Two identical spur gears reduce the speed between a servo and a cutter, one on each of two parallel shafts 120 mm apart. Please design the gear. Measure from the face of the bearing beside it.

- **Bearing:** 6208. The gear may touch its inner ring, up to 52 mm in diameter, but not the outer ring, which begins at 67 mm.
- **Shaft:** 40 mm, with a key 12 x 8 x 50 mm.
- **Mating pinion:** module 3, 26 teeth, at 18 to 62 mm from the bearing, also at 120 mm centres.
- **Room:** the two bearings face each other across 130 mm, one for each shaft. The gears start from opposite sides and must pass each other.

The harder-worked gear carries 206 N m; the faster one turns at about 1450 rpm. Both run in circulating oil. At two per machine, that makes 60 a year.

The centres fix the tooth count: 2 x 120 / 3 - 26 = 54. The tip diameter is then 168 mm, so two gears on shafts 120 mm apart overlap and have to run one behind the other. Each is 60 mm long, which leaves 130 - 2 x 60 = 10 mm between them.

Of these 60 mm, 40 are teeth, centred on the slightly wider pinion. The other 20 are a hub of 66 mm diameter that stands on the bearing. Its end is bevelled to 52 mm, so it touches the inner ring only.

The tooth force is 206 / 0.081 = 2540 N. Contact pressure comes to about 475 x √(2540 / (40 x 78) x 80 / 54) = 520 N/mm², before any allowance for shock. That is too near the limit of soft steel for continuous running. I choose 20MnCr5: turned, broached for the key, hobbed, case-hardened and ground.

CAD program (FreeCAD, mm):

```python
"""Fast gear."""

import math

import FreeCAD as App
import Part
from FreeCAD import Vector


def polar(radius, angle):
    return Vector(radius * math.cos(angle), radius * math.sin(angle), 0)


KEY = {40: (12, 8, 5, 3.3)}  # DIN 6885: width, height, depth in shaft, in hub
KEY_CORNER, SHOULDER_RADIUS = 0.6, 2  # the first is a keyway's radius and its key's chamfer
BACKLASH = 0.15
FAST_PAIR = (3, 26, 54)
GEAR_BORE = 40
GEAR_COLLAR = 50
GEAR_HUB_D = 66
GEAR_HUB = 20
FAST_FACE = 40


def blend(part, d, z):
    """Rounds the corner where that diameter meets its shoulder."""
    edges = [e for e in part.Edges if isinstance(e.Curve, Part.Circle)
             and math.isclose(e.Curve.Radius, d / 2, abs_tol=1e-4)
             and abs(e.BoundBox.ZMin - z) < 0.05 and abs(e.BoundBox.ZMax - z) < 0.05]
    return part.makeFillet(SHOULDER_RADIUS, edges)


def keyed_bore(part, d, height, lead=1):
    """Cuts a bore with a keyway on +x, both its ends chamfered."""
    bore = Part.makeCylinder(d / 2, height)
    lower = Part.makeCone(d / 2 + lead, d / 2, lead)
    upper = Part.makeCone(d / 2, d / 2 + lead, lead, Vector(0, 0, height - lead))
    width, depth = KEY[d][0], KEY[d][3]
    keyway = Part.makeBox(d / 2 + depth, width, height, Vector(0, -width / 2, 0))
    keyway = keyway.makeFillet(KEY_CORNER, [e for e in keyway.Edges if e.BoundBox.ZLength > height / 2])
    return part.cut([bore, lower, upper, keyway])


def tooth_edges(module, teeth, backlash):
    """The 20 degree involute teeth, each with the root that follows it; tooth 0 lies on +x. They have the root fillet that the hob's round tip leaves."""
    pitch, slope, nose = module * teeth / 2, math.radians(20), 0.2 * module
    base, tip, root = pitch * math.cos(slope), pitch + module, pitch - 1.25 * module
    half, sunk = (math.pi * module / 2 - backlash) / (2 * pitch), pitch - root - nose

    def on_involute(r):
        return r, half + math.tan(slope) - slope - math.tan(math.acos(base / r)) + math.acos(base / r)

    def on_fillet(rolled):
        reach = 1 + nose / math.hypot(rolled, sunk)
        x, y = rolled * reach, pitch - sunk * reach
        return math.hypot(x, y), half + (sunk * math.tan(slope) + nose / math.cos(slope) + rolled) / pitch - math.atan(x / y)

    points = [on_fillet(sunk / math.tan(slope) * (k / 4) ** 2) for k in range(5)]
    foot = points[-1][0]
    points += [on_involute(foot + (tip - foot) * (k / 4) ** 1.5) for k in range(1, 5)]
    tooth = [*[(r, -angle) for r, angle in points], (tip, 0), *points[::-1],
             (root, math.pi / teeth), (root, 2 * math.pi / teeth - points[0][1])]
    edges = []
    for k in range(teeth):
        corners = [polar(r, angle + 2 * math.pi * k / teeth) for r, angle in tooth]
        for n in range(0, len(corners) - 1, 2):
            edges.append(Part.Arc(*corners[n:n + 3]).toShape())
    return edges


def gear(module, teeth, backlash=BACKLASH):
    return Part.Face(Part.Wire(tooth_edges(module, teeth, backlash)))


def hubbed_gear(module, teeth, face):
    """A keyed wheel whose hub stands on z = 0."""
    profile = gear(module, teeth)
    profile.translate(Vector(0, 0, GEAR_HUB))
    wheel = profile.extrude(Vector(0, 0, face))
    bevel = Part.makeCone(GEAR_COLLAR / 2 + 1, GEAR_HUB_D / 2, 2)  # bevelled clear of the bearing's outer ring
    hub = Part.makeCylinder(GEAR_HUB_D / 2, GEAR_HUB - 2, Vector(0, 0, 2))
    wheel = wheel.multiFuse([bevel, hub]).removeSplitter()
    wheel = blend(wheel, GEAR_HUB_D, GEAR_HUB)
    return keyed_bore(wheel, GEAR_BORE, GEAR_HUB + face)


result = hubbed_gear(FAST_PAIR[0], FAST_PAIR[2], FAST_FACE)
Part.show(result)
```
